- Closes the belt drive on either side of a robot's wrist against mill dust and water jets. The same cover should fit left and right.
- Datum: the wrist's tilt axis in the machined side face; x points to the tool.
- Side face: from x -260 to 60, about 109 mm high at the rear, rounded about the axis at the front.
- M4 threads, 10 mm deep, at (-248, ±39), (-155, ±50), (-60, ±52) and (38, ±38).
- A 1 mm rubber gasket lies between, 0.8 when tightened.
- Drive parts stand 22 mm high: a wheel of 34 mm radius at x -205 on one side or of 24 at -160 on the other, one of 24 at 0, and a roller of 18 at (-80, 17) on one side or (-80, -20) on the other.
- A 5 mm gauge pin must reach the face at (54, 0) with the cover on.
- It may be knocked by bundles.
- 400 a year.

The cover is a shallow tray that must seal and take knocks. Pressed sheet would need a tool and a stiff flange; a die for casting would not pay at 400 a year. I sand cast it in A356 and mill only the joint face and the screw seats.

Its outline follows the side face, just inside its edge, and is the same above and below the x axis, so one pattern serves both sides. Height is 28 mm with a 4 mm roof. With the gasket this leaves 24.8 mm inside, 2.8 over the drive.

The rim is 12 mm wide, enough for the gasket and for eight M4 screws. Their heads lie in seats 12 mm deep, where nothing catches them. The gauge pin gets a 5.5 mm hole in the middle of the rim, outside the sealed room, so zeroing never opens the cover.

The outer edge is rounded by 9 mm, and the walls have 1.5 degrees of draft.

The model, in build123d:

```python
"""Wrist cover.

The origin lies on the wrist's tilt axis (A5) in the cover's joint face, which the tightened gasket holds 0.8 mm off the side face; z points away from the wrist.
"""

import math
from collections import namedtuple
from build123d import *

Cut = namedtuple("Cut", "name kind side top floor d spots cored lead", defaults=([(0, 0)], 0, 0))


def polar(radius, angle, centre=(0, 0)):
    return (centre[0] + radius * math.cos(math.radians(angle)), centre[1] + radius * math.sin(math.radians(angle)))


def shifted(spots, centre):
    return [(u + centre[0], v + centre[1]) for u, v in spots]


FOREARM_LENGTH = 860
PITCH = {3: 0.5, 4: 0.7, 5: 0.8, 6: 1, 8: 1.25, 10: 1.5, 12: 1.75, 16: 2, 20: 2.5, 36: 1.5}
CLEAR = {3: 3.4, 4: 4.5, 5: 5.5, 6: 6.6, 8: 9, 10: 11, 12: 13.5, 16: 17.5, 20: 22}
DRILL_POINT = 140
TAP_RUNOUT = 3  # pitches drilled beyond a thread
STOCK = 3  # only sets how far out the joint face's cut begins; the casting has 2 mm to mill off there
DRAFT = 1.5
LEAD_IN = 0.5
A5_ZERO_SPOT = (54, 0)
COVER_START, COVER_HALF, WRIST_R, COVER_CORNER = 600, 54, 60, 32
COVER_HIGH = 28
COVER_WALL = 4
COVER_RIM = 12
COVER_SCREWS = [(x, s * z) for x, z in ((612, 39), (705, 50), (800, 52), (898, 38)) for s in (-1, 1)]
COVER_SEATS = Cut("screw seats", "pocket", "+Z", COVER_HIGH + 1, COVER_HIGH - 12, 8, shifted(COVER_SCREWS, (-FOREARM_LENGTH, 0)))
COVER_CUTS = [
    Cut("joint face", "skim", "-Z", -STOCK - 1, 0, 0, [(COVER_START - FOREARM_LENGTH - 2, -62), (62, 62)]),
    Cut("screw holes", "drill", "-Z", 0, COVER_SEATS.floor + 1, CLEAR[4], COVER_SEATS.spots),
    Cut("way for the gauge pin", "drill", "-Z", 0, COVER_HIGH, CLEAR[5], [A5_ZERO_SPOT]),  # in the rim, outside the sealed room
    COVER_SEATS,
]
CUT = Mode.SUBTRACT


def facing(side, level=0, spot=(0, 0)):
    """The plane at that level and spot whose normal is the side, such as "-Y"."""
    k = "XYZ".index(side[1])
    origin, normal = list(spot), [0, 0, 0]
    origin.insert(k, level)
    normal[k] = 1 if side[0] == "+" else -1
    return Plane(origin, x_dir=(0, 1, 0) if k == 0 else (1, 0, 0), z_dir=normal)


def outline(points, plane=Plane.XY):
    """A sketch through corners (u, v) or (u, v, radius)."""
    area = sum(a[0] * b[1] - a[1] * b[0] for a, b in zip(points, [*points[1:], points[0]]))
    with BuildSketch() as sketch:
        with BuildLine():
            Polyline([p[:2] for p in (points if area > 0 else points[::-1])], close=True)
        make_face()
        for u, v, radius in (p for p in points if len(p) > 2):
            fillet(sketch.vertices().sort_by_distance((u, v, 0))[0], radius)
    return plane * sketch.face()


def block(x, y, z, radius=0, axis="Z", mode=Mode.ADD):
    """A box between limits, its edges along the axis rounded."""
    spans = [sorted(x), sorted(y), sorted(z)]
    low, high = spans.pop("XYZ".index(axis))
    (u0, u1), (v0, v1) = spans
    points = [(u, v, radius) if radius else (u, v) for u, v in ((u0, v0), (u1, v0), (u1, v1), (u0, v1))]
    extrude(outline(points, facing("-Y", high) if axis == "Y" else facing("+" + axis, low)), high - low, mode=mode)


def drafted(face, plane, above, below=0, edge=0):
    """A cast block on a sketch in the parting plane, with draft to both sides and rounded far edges."""
    with BuildPart() as lump:
        for height in (below, above):
            if height:
                if lump.part:
                    mirror(about=Plane.XY, mode=Mode.REPLACE)
                extrude(face, height, dir=(0, 0, 1), taper=DRAFT)
                if edge:
                    fillet(lump.faces().sort_by(Axis.Z)[-1].edges(), edge)
    return plane * lump.part


def drill_size(cut):
    """Diameter and full depth of the hole that is drilled for a feature."""
    depth = abs(cut.top - cut.floor)
    if cut.kind == "tap":
        return round(cut.d - PITCH[cut.d], 2), depth + TAP_RUNOUT * PITCH[cut.d]
    return (round(cut.d) - 0.25 if cut.d > 13 else round(cut.d - 0.2, 1), depth + 1) if cut.kind == "ream" else (cut.d, depth)


def machine(cuts, places=(Location(),), tip=DRILL_POINT):
    """Takes machined features off the part that is being built; round ones may lie in slanted places."""
    holes = []
    for cut in cuts:
        depth, r = abs(cut.top - cut.floor), cut.d / 2
        if cut.kind == "skim":
            spans = list(zip(*cut.spots))
            spans.insert("XYZ".index(cut.side[1]), (cut.floor, cut.top + (1 if cut.side[0] == "+" else -1)))
            block(*spans, mode=CUT)
            continue
        if cut.kind == "spigot":
            profile = [(r - LEAD_IN, 0), (r, -LEAD_IN), (r, -depth), (cut.cored / 2, -depth), (cut.cored / 2, 0)]
        elif cut.kind == "pocket":
            profile = [(0, 0), (r, 0), (r, -depth), (0, -depth)]
        elif cut.kind == "seat":
            lead = cut.lead or LEAD_IN
            profile = [(0, 0), (r + lead, 0), (r, -lead), (r, -depth), (0, -depth)]
        else:
            d, full = drill_size(cut)
            step = [(r, -depth), (d / 2, -depth)] if d < cut.d else []
            profile = [(0, 0), (r, 0), *step, (d / 2, -full), (0, -full - d / 2 / math.tan(math.radians(tip / 2)))]
        cutter = Solid.revolve(outline(profile, Plane.XZ), 360, Axis.Z)
        placed = [place * facing(cut.side, cut.top, s).location * cutter for place in places for s in cut.spots]
        if cut.kind in ("drill", "ream", "tap"):
            holes += placed
        else:
            add(placed, mode=CUT)
    if holes:
        add(holes, mode=CUT)


def wrist_side(inset=0):
    """The outline that cheeks, gaskets and covers share, about the A5 axis."""
    r, rear, half = WRIST_R - inset, COVER_START - FOREARM_LENGTH + inset, COVER_HALF - inset
    lean = math.degrees(math.atan2(half, rear) - math.acos(r / math.hypot(rear, half)))
    with BuildSketch() as side:
        with BuildLine():
            Polyline(polar(r, lean), (rear, half), (rear, -half), polar(r, -lean))
            ThreePointArc(polar(r, -lean), (r, 0), polar(r, lean))
        make_face()
        fillet(side.vertices().group_by(Axis.X)[0], COVER_CORNER - inset)
    return side.face()


def cover_room():
    return drafted(wrist_side(COVER_RIM), Plane.XY.offset(-2), COVER_HIGH + 2 - COVER_WALL, 12, 4)


def cover_casting():
    with BuildPart() as cover:
        add(drafted(wrist_side(), Plane.XY.offset(-2), COVER_HIGH + 2, edge=9))
        add(cover_room(), mode=CUT)
    return cover.part


with BuildPart() as cover:
    add(cover_casting())
    machine(COVER_CUTS)

result = cover.part
```
